Please design the guard that covers the larger window of a ventilation grille on an outdoor cabinet. It must keep fingers and leaves from the fans and leave at least a third of its area open.

Datum: the grille's centre, x to the right, y up. The window runs from x = −73 to 216 and y = −106 to 106. Its upper right corner is cut off from (216, 70) to (180, 106). The square corners are rounded, by up to 8 mm. The guard lies on four bosses of 10 mm with M4 screws at (89, 96), (168, 96), (207, 55) and (206, −96). Ribs stand 0.5 mm behind it, at y = 60 and 21 from x = −58 to 193, and at y = −19 from x = 58 to 188. Rain, sun and salt air. Yearly need: 3,000.

Fingers and leaves call for small holes, the fans for many of them. Round holes of 4 mm stand in staggered rows, 6 mm apart, and leave 2 mm of metal between them. That opens 12.6 / 31.2 = 40 % of the punched field, or about 37 % of the whole guard.

The sheet is 1 mm aluminium 5052, which doesn't rust at all those cut edges, and a turret punch makes holes and outline in one set-up without a special tool.

The edge stays 0.5 mm inside the window. Its three square corners are cropped by 5 mm to clear the rounded ones. A plain margin of at least 2 mm runs round the field, and no hole centre comes closer than 6.5 mm to a screw, so the heads clamp solid metal.

In the upper half the ribs stop it from being pushed in; below them it relies on its own stiffness. Its left edge is 160 mm from the nearest screw, so rattling there is to be tested.

CAD program (FreeCAD, mm):

```python
"""Wide mesh."""

import FreeCAD as App
import Part
from FreeCAD import Vector

GRILLE_HALF = (228, 118)
GRILLE_CORNER = 43
GRILLE_RIM, MULLION = 12, (-111, -73)
MESH_T = 1
MESH_HOLE = 4
MESH_PITCH = (6, 5.2)
MESH_SCREWS = [(-168, 96), (-207, 55), (-206, -96), (89, 96), (168, 96), (207, 55), (206, -96)]
Z = Vector(0, 0, 1)


def shrunk(points, by):
    """The corners of an anticlockwise polygon whose sides have moved inward."""
    moved = []
    for before, here, after in zip(points[-1:] + points[:-1], points, points[1:] + points[:1]):
        a, b = (Z.cross(q - p).normalize() for p, q in ((before, here), (here, after)))
        moved.append(here + (a + b) * (by / (1 + a.dot(b))))
    return moved


def grille_outline(inset, xs):
    """The corners of the window xs, cut out of the grille's outline."""
    a, b = GRILLE_HALF
    corners = [(-a, -b), (a, -b), (a, b - GRILLE_CORNER), (a - GRILLE_CORNER, b), (GRILLE_CORNER - a, b), (-a, b - GRILLE_CORNER)]
    full = shrunk([Vector(x, y, 0) for x, y in corners], inset)
    if xs == "narrow":
        return [full[0], Vector(MULLION[0], inset - b, 0), Vector(MULLION[0], b - inset, 0), *full[4:]]
    return [Vector(MULLION[1], inset - b, 0), *full[1:4], Vector(MULLION[1], b - inset, 0)]


def mesh_edge(window):
    return shrunk(grille_outline(GRILLE_RIM, window), 0.5)


def mesh_outline(window):
    """The mesh's edge with its square corners cropped."""
    edge, cropped = mesh_edge(window), []
    for before, here, after in zip(edge[-1:] + edge[:-1], edge, edge[1:] + edge[:1]):
        a, b = (before - here).normalize(), (after - here).normalize()
        cropped += [here + a * 5, here + b * 5] if abs(a.dot(b)) < 0.1 else [here]
    return cropped


def mesh_screws(window):
    return [Vector(x, y, 0) for x, y in MESH_SCREWS if (x < MULLION[0]) == (window == "narrow")]


def mesh_holes(window):
    """Staggered holes inside a plain margin, clear of the screws."""
    field = shrunk(mesh_outline(window), MESH_HOLE)
    sides = list(zip(field, field[1:] + field[:1]))
    screws = mesh_screws(window)

    def inside(p):
        return all((b.x - a.x) * (p.y - a.y) >= (b.y - a.y) * (p.x - a.x) for a, b in sides)

    grid = [Vector((i + j % 2 / 2) * MESH_PITCH[0], j * MESH_PITCH[1], 0) for j in range(-22, 23) for i in range(-40, 41)]
    return [p for p in grid if inside(p) and all(p.distanceToPoint(s) > 6.5 for s in screws)]


window = "wide"

circles = [(p, MESH_HOLE) for p in mesh_holes(window)] + [(p, 4.5) for p in mesh_screws(window)]
points = mesh_outline(window)
sheet = Part.Face(Part.makePolygon(points + points[:1])).extrude(Z * MESH_T)
drills = [Part.makeCylinder(d / 2, MESH_T + 2, p - Z) for p, d in circles]

result = sheet.cut(drills)
Part.show(result)
```
